Two crossed slides centre a laser head's nozzle, and this frame is the middle one: it moves 3 mm each way in y in a hard-anodised pocket 67 mm square with 12 mm corners, and guides a 50 mm square neck with 2.5 mm corners that moves 3 mm each way in x. From the pocket's centre and floor, the neck's flange rests 9.5 mm up; an M5 screw fixed in the pocket's right wall reaches the neck at y = 0, z = 4.1, and another pushes the frame's front at x = 0, z = 7.5 against four 6 mm springs behind, whose front ends stand at y = 27, x = ±6.5 and ±17.5, z = 4.75, with 196 N in all. Two more springs press the neck to the right from M7 x 0.5 plugs, 3.5 mm long, in the frame's left side at y = ±20.5, z = 4.75; 150 frames are needed yearly.

Both pairs of sliding faces are on this piece, so outside and window are milled in one set-up. Phosphor bronze runs well on hard anodising when greased.

Outside it is 66.9 x 61 mm: 0.1 mm of play across the travel, 3 mm to each wall along it. The window is 56 x 50.1 mm, which does the same for the neck. That leaves bars 5.45 mm wide.

The rear bar is weakest at an inner spring's seat. Simply supported over 56 mm, it sees 98 × 21.5 − 49 × 11 = 1,570 N·mm there; on a section modulus of 19.5 mm³ that is 80 MPa, well within bronze.

A notch 12 mm wide and 7 mm high in the right bar lets the fixed M5 screw through: 5 mm of screw plus 6 mm of travel need 11 mm.

The rear springs stand in flat seats 3.5 mm deep. The left bar is threaded right through, so its springs go in first and the plugs load them.

The model, in build123d:

```python
"""Cross frame."""

import math
from typing import NamedTuple
from build123d import *

XY_TRAVEL = 3
PLAY = 0.1  # of sliding faces: the frame is so much narrower than the pocket, and its window so much wider than the neck; it leaves room for the anodising of both
PITCH = {3: 0.5, 4: 0.7, 5: 0.8, 6: 1, 7: 1, 8: 1.25}
POINT_ANGLE = 140  # of the drills
BLOCK_REAR = 52
BLOCK_FLOOR = 3
FRAME_BAR, FRAME_T, FRAME_CORNER = 5.5, 9.5, 12
SLIDE_NECK = 50
NECK_CORNER = 2.5
POCKET = SLIDE_NECK + 2 * XY_TRAVEL + 2 * FRAME_BAR
FRAME_DEPTH = POCKET - 2 * XY_TRAVEL
SCREW_GAP_H, SCREW_GAP_W = 7, 12  # notch in the frame for the X screw
SPRING_H = 7.75
FINE_PITCH = 0.5  # of the threads for the plugs in the left bar
SPRING_FITTED = 17
SPRING_HOLE, X_SPRING_Y, SPRING_PLUG_L = 6.4, 20.5, 8
Y_SPRING_X = (-17.5, -6.5, 6.5, 17.5)  # four, since they also work against the friction of the X springs' load
FRAME_PLUG_D = 7
WAYS = {"+X": (1, 0, 0), "-X": (-1, 0, 0), "+Y": (0, 1, 0), "-Y": (0, -1, 0), "+Z": (0, 0, 1), "-Z": (0, 0, -1)}


class Holes(NamedTuple):
    """Like holes in one face. side: the way it looks; level: its coordinate; at: centres on the other two axes."""
    name: str
    side: str
    level: float
    at: list
    d: float
    depth: float
    through: bool = False
    thread: tuple = None  # major diameter, pitch, depth
    sink: tuple = None  # counterbore: diameter, depth
    reamed: bool = False
    flat: bool = False  # springs and screw heads stand on flat floors

    def mouths(self):
        k = "XYZ".index(self.side[1])
        return [Vector(*p[:k], self.level, *p[k:]) for p in self.at]

    def seats(self, lift=0.0):
        """Where a screw's head or a fitting bears, z pointing out of the hole."""
        way = Vector(WAYS[self.side])
        return [Plane(p + way * (lift - (self.sink[1] if self.sink else 0)), z_dir=way).location for p in self.mouths()]


def tapped(name, side, level, at, d, reach, pitch=None, through=False, depth=None):
    """For a screw that goes in by reach: tapped 1.5 pitches further, and drilled 2 more."""
    pitch = pitch or PITCH[d]
    full = reach if through else round(reach + 1.5 * pitch + 0.05, 1)
    drill = round(20 * (d - pitch)) / 20
    return Holes(name, side, level, at, drill, depth or (reach if through else round(full + 2 * pitch, 1)), through, (d, pitch, full))


def pair(a, b):
    return [(-a, b), (a, b)]


def table(*sets):
    return {holes.name: holes for holes in sets}


FRAME_HOLES = table(
    Holes("spring seats", "+Y", FRAME_DEPTH / 2, [(x, SPRING_H - BLOCK_FLOOR) for x in Y_SPRING_X], SPRING_HOLE, FRAME_DEPTH / 2 + SPRING_FITTED + SPRING_PLUG_L - BLOCK_REAR, flat=True),
    tapped("spring plugs", "-X", (PLAY - POCKET) / 2, pair(X_SPRING_Y, SPRING_H - BLOCK_FLOOR), FRAME_PLUG_D, FRAME_BAR + 1, FINE_PITCH, True))
UP, DOWN = (Align.CENTER, Align.CENTER, Align.MIN), (Align.CENTER, Align.CENTER, Align.MAX)


def point_length(d):
    return d / 2 / math.tan(math.radians(POINT_ANGLE / 2))


def drill(sets):
    """Cuts each set of holes: drilling and point, thread at its major diameter, counterbore, lead-in."""
    for holes in sets.values():
        way = Vector(WAYS[holes.side])
        mouths = [Plane(p, z_dir=way).location for p in holes.mouths()]
        with Locations(*mouths):
            Cylinder(holes.d / 2, holes.depth, align=DOWN, mode=Mode.SUBTRACT)
            if holes.thread:
                Cylinder(holes.thread[0] / 2, holes.thread[2], align=DOWN, mode=Mode.SUBTRACT)
            if holes.sink:
                Cylinder(holes.sink[0] / 2, holes.sink[1], align=DOWN, mode=Mode.SUBTRACT)
            if holes.reamed:
                Cone(holes.d / 2 - 0.1, holes.d / 2 + 0.3, 0.4, align=DOWN, mode=Mode.SUBTRACT)
            if not holes.through and not holes.flat:
                with Locations((0, 0, -holes.depth)):
                    if holes.reamed:
                        Cylinder(holes.d / 2 - 0.1, 1, align=DOWN, mode=Mode.SUBTRACT)
                    with Locations((0, 0, -holes.reamed)):
                        d = holes.d - 0.2 * holes.reamed
                        Cone(0, d / 2, point_length(d), align=DOWN, mode=Mode.SUBTRACT)


with BuildPart() as frame:
    with BuildSketch():
        RectangleRounded(POCKET - PLAY, FRAME_DEPTH, FRAME_CORNER)
        RectangleRounded(SLIDE_NECK + 2 * XY_TRAVEL, SLIDE_NECK + PLAY, NECK_CORNER, mode=Mode.SUBTRACT)
    extrude(amount=FRAME_T)
    with Locations((POCKET / 2, 0, 0)):
        Box(3 * FRAME_BAR, SCREW_GAP_W, SCREW_GAP_H, align=UP, mode=Mode.SUBTRACT)
    drill(FRAME_HOLES)

result = frame.part
```
